Sensor wires in our circuit breaker run from the bottom of a steel bulkhead to its top, and a turning shaft lies in their way. Please design the piece that carries them past it.

Measure forward from the bulkhead and up from the shelf. The shaft's axis is 20 forward at height 200, and levers with hubs of 18 mm radius turn with it. The arms behind the piece reach 41 mm from the axis, but they only swing from hanging down back toward the bulkhead. Keep the piece at least 5 mm off them, and no more than 60 forward. The bulkhead has tapped M4 holes at heights 119 and 250, one above the other. You have 8 mm to one side of them and 15 to the other. The wires are fixed with ordinary cable ties; allow a 20 N pull while someone tightens them. It sits indoors, in dry air. We use two in each breaker, so 8000 a year.

The hubs come 38 mm forward of the bulkhead, so the wires need a bridge. I cut a strip of DC01, 12 wide and 1.5 thick, and bend it four times into a hat shape. Its front stands 50 forward, which leaves 10.5 mm between its back and the hubs.

The bridge spans heights 129 to 240. Both feet turn outward, so a screwdriver reaches the M4 screws from the front, clear of the bridge; the holes are 4.5. At 12 mm the strip fits the narrower side, and a cable tie goes round it anywhere, so it needs no slots.

A 20 N pull in the middle of the 111 mm span bends it to 20 × 111 / 4 / 4.5 = 123 MPa, even if the corners gave no support. Cutting and bending needs no special tool at this number. Zinc plating covers the cut edges.

CAD program (build123d, mm):

```python
"""Harness rail. Carries the wiring past the main shaft.
y runs to the rear, with the bulkhead's face at y = 64; z is the height above the shelf."""

from math import atan2, cos, degrees, radians, sin
from build123d import *

def polar(p, r, a):
    return (p[0] + r * cos(radians(a)), p[1] + r * sin(radians(a)))


def bearing(p, q):
    return degrees(atan2(q[1] - p[1], q[0] - p[0]))


O = (0, 0)
RIGHT = (1, 0, 0)
REAR = (0, 1, 0)
SIDES = (-1, 1)
CUT = Mode.SUBTRACT
M4_HOLE = 4.5
BULKHEAD_Y = 64
RAIL_Y = 14
RAIL_Z = (129, 240)
RAIL_W = 12
RAIL_T = 1.5
RAIL_FOOT = 16
RAIL_SCREW_Z = (RAIL_Z[0] - 10, RAIL_Z[1] + 10)


def side(x=0, origin=O):
    """A side view at x. The point named origin becomes the piece's own."""
    return Plane((x, -origin[0], -origin[1]), x_dir=REAR, z_dir=RIGHT)


def front(y=0):
    return Plane.XZ.offset(-y)


def outline(*corners, mode=Mode.ADD):
    """A polygon in the open sketch; a corner's third number is its radius."""
    if sum(a[0] * b[1] - a[1] * b[0] for a, b in zip(corners, corners[1:] + corners[:1])) < 0:
        corners = corners[::-1]
    face = Face(Wire.make_polygon([c[:2] for c in corners]))
    for c in corners:
        if len(c) > 2:
            face = face.fillet_2d(c[2], [face.vertices().sort_by_distance((c[0], c[1], 0))[0]])
    add(face, mode=mode)


def discs(d, *centres, mode=Mode.ADD):
    with Locations(*centres):
        Circle(d / 2, mode=mode)


def angle_section(a, corner, b, t, r):
    """Sheet of thickness t, bent to the inner radius r; a, corner and b lie on its outside."""
    first, second = bearing(a, corner), bearing(corner, b)
    bend = (second - first + 180) % 360 - 180
    inward = 90 if bend > 0 else -90
    inner = polar(corner, t / cos(radians(bend / 2)), first + bend / 2 + inward)
    outline(a, (*corner, r + t), b, polar(b, t, second + inward), (*inner, r), polar(a, t, first + inward))


def raised(sketch, plane, depth, draft=0, mode=Mode.ADD):
    """Extrudes a sketch from its plane; with draft, its walls lean in."""
    bodies = [Solid.extrude(face, plane.z_dir * depth) for face in sketch.faces()]
    if draft:
        bodies = [b.draft([f for f in b.faces() if abs(f.normal_at().dot(plane.z_dir)) < 0.5], plane, draft if depth > 0 else -draft) for b in bodies]
    add(bodies, mode=mode)


def bosses(plane, d, centres, depth, draft=0, mode=Mode.ADD):
    with BuildSketch(plane) as sketch:
        discs(d, *centres)
    raised(sketch.sketch, plane, depth, draft, mode)


def holes(plane, d, centres, depth, draft=0):
    bosses(plane, d, centres, depth, draft, CUT)


middle = (RAIL_Y + BULKHEAD_Y) / 2
with BuildPart() as p:
    with BuildSketch(side()):
        for s, z in zip(SIDES, RAIL_Z):
            angle_section((RAIL_Y, sum(RAIL_Z) / 2), (RAIL_Y, z), (middle, z), RAIL_T, RAIL_T)
            angle_section((middle, z - s * RAIL_T), (BULKHEAD_Y, z - s * RAIL_T), (BULKHEAD_Y, z + s * RAIL_FOOT), RAIL_T, RAIL_T)
    extrude(amount=RAIL_W / 2, both=True)
    holes(front(BULKHEAD_Y), M4_HOLE, [(0, z) for z in RAIL_SCREW_Z], RAIL_T)

result = p.part
```
